Customers pull servos about by their leads, and the soldered joints inside give way. This part guards the lead where it leaves the metal case and takes the pull. Datum: the lead's axis in the case's outer face, in mm.

- Lead: three round cores side by side, each 1.1 across.
- Case wall: 0.6 thick, with an opening 4.5 wide and 2.2 high, centred on the lead. It is split along its top edge, so the part can be laid in before the case closes.
- Behind the wall: 2.4 deep. Below the opening's top edge the space is 6.9 wide and reaches 1.95 under the axis; above that edge it is 4.3 wide, and a circuit board lies 2.45 over the axis.
- Outside: 8 free, in which the lead must also turn.
- Pull on the lead: 20 N.
- 10,000 a year.

The part has to grip soft insulation and bend with the lead, so it is moulded in TPE.

A neck of 4.5 x 2.2 mm fills the opening. On each side of the wall stands a flange. The outer one, 5.6 x 3.6 mm, covers the opening's edges and stops the part being pushed in. The inner one is 1.2 mm thick and stands 0.8 mm over and under the neck. It is 6.8 mm wide below, where there is room, and 4.3 mm above. It hooks behind the wall and takes the pull; the 20 N has still to be tested.

A slot 3.3 mm wide and 0.9 mm high runs right through, so the 1.1 mm cores are squeezed by about a fifth and held by friction. Outside, a smaller nose of 4.6 x 3 mm carries on, so the lead bends over rubber and not over the metal edge. Flange and nose end 3.6 mm from the case, which leaves 4.4 mm for the lead to turn.

CAD program (CadQuery, mm):

```python
"""Grommet. Origin: the lead's axis in the outer face of the case."""

import cadquery as cq

BOTTOM_H = 5.2
WALL = 0.6
CORE_D = 1.1
GROMMET_Z, GROMMET_SLOT_H = 4.1, 0.9  # the slot squeezes the cores by a fifth
GROMMET_FLANGE = (1.9, 5.6, 3.6)  # length, width, height
GROMMET_NOSE = (1.7, 4.6, 3)
GROMMET_R, GROMMET_EDGE_R = 0.7, 0.25
GROMMET_SEAM_W, GROMMET_SEAM_H = 0.2, 0.04  # the parting line along each side
NECK_L, NECK_W, NECK_H = WALL, 4.5, 2 * (BOTTOM_H - GROMMET_Z)
CATCH_L, CATCH_W, CATCH_H, CATCH_R = 1.2, 6.8, 0.8, 0.8  # the inner flange: thickness, width, height over and under the neck, corners
CATCH_TOP_W = 4.3


def block(x, length, width, height):
    """A box from x on, centred on the lead's axis."""
    return cq.Workplane("XY", origin=(x, 0, 0)).box(length, width, height, centered=(False, True, True))


bored = True

flange_l, flange_w, flange_h = GROMMET_FLANGE
nose_l, nose_w, nose_h = GROMMET_NOSE

# The grommet's inner flange, from the inner face of the case's wall on
catch = (
    cq.Workplane("XY", origin=(NECK_L, 0, -NECK_H / 2 - CATCH_H))
    .box(CATCH_L, CATCH_W, NECK_H + CATCH_H, centered=(False, True, False))
    .edges("|Z and <X")
    .fillet(CATCH_R)
)

flange = (
    block(-flange_l, flange_l, flange_w, flange_h)
    .edges("|X")
    .fillet(GROMMET_R)
    .faces("<X or >X")
    .edges()
    .fillet(GROMMET_EDGE_R)
)
nose = (
    block(-flange_l - nose_l, flange_l + nose_l, nose_w, nose_h)
    .edges("|X")
    .fillet(GROMMET_R)
    .faces("<X")
    .edges()
    .fillet(GROMMET_EDGE_R)
)
grommet = flange.union(nose)
for length, width in ((flange_l, flange_w), (flange_l + nose_l, nose_w)):
    grommet = grommet.union(
        block(GROMMET_EDGE_R - length, length - 2 * GROMMET_EDGE_R, width + 2 * GROMMET_SEAM_H, GROMMET_SEAM_W)
    )
grommet = (
    grommet.union(block(0, NECK_L, NECK_W, NECK_H))
    .union(catch)
    .union(block(NECK_L, CATCH_L, CATCH_TOP_W, NECK_H + 2 * CATCH_H))
)
if bored:
    grommet = grommet.cut(
        cq.Workplane("YZ").slot2D(3 * CORE_D, GROMMET_SLOT_H).extrude(flange_l + nose_l, both=True)
    )

result = grommet
```
